A transformer's rating plate has to sit in front of its cooling fins, where people can read it. The plate is 142 x 82 and 1 mm thick, with four holes for 3 mm rivets at 65 to each side of its centre and 35 above and below. The only thing to hang it from is a horizontal steel rod, 8 mm in diameter, whose axis runs 60 above the plate's centre. The fin tips are 8 mm behind the rod's front, and the rivets' rear heads are 1.8 high.

Design the piece between rod and plate. It carries little more than its own weight, but gets leaned on and rained on. It shouldn't touch the fins, which move. We need 1,200 a year.

A flat sheet can do this alone, because the rating plate may stand just in front of the rod. I use 2 mm S235, 144 x 103, laser-cut with corners of R2, welded to the rod and painted with the tank.

It shows 1 mm beyond the rating plate at the sides and bottom, so the plate's thin edge is backed all round. At the top it runs 20 mm past the plate and ends 1 mm above the rod's axis. The weld then sits on the rod, 15 mm clear of the rating plate.

The four holes are 3.4 for 3 mm rivets, which takes up small errors between the two hole patterns. Behind the sheet there are 8 mm to the fin tips, so the 1.8 mm rivet heads stay clear.

The part in FreeCAD (millimetres):

```python
"""Plate holder."""

import FreeCAD as App
import Part
from FreeCAD import Vector

HOLDER_W, HOLDER_H, HOLDER_T = 144, 103, 2
PLATE_W = 142
PLATE_H = 82
RIVET_D = 3
RIVET_INSET = 6
SIDES = (-1, 1)


def rivet_places():
    return [Vector(sx * (PLATE_W / 2 - RIVET_INSET), sy * (PLATE_H / 2 - RIVET_INSET), 0) for sx in SIDES for sy in SIDES]


center_y = (HOLDER_H - PLATE_H) / 2 - 1
holder = Part.makeBox(HOLDER_W, HOLDER_H, HOLDER_T, Vector(-HOLDER_W / 2, center_y - HOLDER_H / 2, 0))
corners = [e for e in holder.Edges if abs(e.Length - HOLDER_T) < 1e-6]
holder = holder.makeFillet(2, corners)

rivets = [Part.makeCylinder(RIVET_D / 2 + 0.2, HOLDER_T + 2, p - Vector(0, 0, 1)) for p in rivet_places()]

result = holder.cut(rivets)
Part.show(result)
```
